Each wheel of a 210 kg patrol robot hangs on a swing arm, and this pin joins the arm to the chassis. It turns in two flanged plain bushes of 30.04 mm bore, one in each end of a block 70 mm wide; their flanges, 42 mm across and 2 mm thick, lie on the block's faces. From the block's outer face, the chassis plate fills the first 5 mm, with a 49 mm hole, and the arm begins at 13 mm: steel plate 10 mm thick with a 40.2 mm hole, into which the pin is welded. A washer, 42 mm across with an 8.4 mm hole, keeps the inner end in. The arm swings through 11 degrees, in grease and spray, and turning on the spot bends the pin by up to 160 N m at the arm. Yearly need: 240.

Everything here is round, so the pin is turned from S355 bar, which also welds well. The journal is 29.95 mm across and 74.2 mm long. Block and flanges take up 74 mm, so the arm has 0.2 mm of end float. The journal stays bare, because a coating would use up the 0.09 mm of play in the bushes.

Next comes a 46 mm collar, 10.9 mm thick. It covers the bush's flange, passes the chassis plate's hole with 1.5 mm to spare and seats against the arm. A 40 mm stub goes through the arm and stands 9 mm proud, which leaves room for a 7 mm fillet weld; the collar takes a 4 mm one on the other side.

160 N m gives 61 MPa in the journal at the collar and 25 MPa in the thicker stub, where the weld is. The inner end has an M8 thread, 20 mm deep, for the washer's screw.

The part in CadQuery (millimetres):

```python
"""Pivot pin, from its inner end at z = 0 toward the arm; the block's outer face lies at z = 72.1, with the end float shared evenly. Its journal is left bare, and goes in with waterproof grease that fills the room between the two bushes"""

import cadquery as cq

PITCH = {2: 0.4, 3: 0.5, 4: 0.7, 5: 0.8, 6: 1, 8: 1.25, 10: 1.5}
CORE = {3: 2.5, 4: 3.3, 5: 4.2, 6: 5, 8: 6.8, 10: 8.5}  # tap drills
ARM_X = 234
ARM_T = 10
PIVOT_D = 30
BUSH_FLANGE = 2
PIVOT_FLOAT = 0.2
PIN_COLLAR, PIN_STUB, PIN_PROUD, PIN_TAP = 46, 40, 9, 20  # the pin's stub stands out of the arm for a 7 mm fillet weld; the collar takes a 4 mm one
BLOCK_W = 70
GEAR_X = ARM_X + ARM_T
SIDE_X = 226
SIDE_T = 5
INNER_X = SIDE_X - SIDE_T


def tap(size, depth):
    """Blind tapped holes, drilled three pitches deeper than their thread."""
    core, bottom = CORE[size], depth + 3 * PITCH[size]
    return spin([(0, 0), (size, 0), (size, depth), (core, depth), (core, bottom), (0, bottom + 0.3 * core)])


def spin(profile):
    """Revolves a profile of (diameter, z) about the z axis."""
    return (
        cq.Workplane("XZ")
        .polyline([(d / 2, z) for d, z in profile])
        .close()
        .revolve(360, (0, 0, 0), (0, 1, 0))
    )


PIN_X, PIN_L = INNER_X - BLOCK_W - BUSH_FLANGE - PIVOT_FLOAT / 2, BLOCK_W + 2 * BUSH_FLANGE + PIVOT_FLOAT
PIN_SEAT, PIN_END = ARM_X - PIN_X, GEAR_X + PIN_PROUD - PIN_X
PIVOT_PIN = [(0, 0), (PIVOT_D - 2.05, 0), (PIVOT_D - 0.05, 1), (PIVOT_D - 0.05, PIN_L), (PIN_COLLAR, PIN_L), (PIN_COLLAR, PIN_SEAT), (PIN_STUB, PIN_SEAT), (PIN_STUB, PIN_END - 1), (PIN_STUB - 2, PIN_END), (0, PIN_END)]

result = spin(PIVOT_PIN).cut(tap(8, PIN_TAP))
```
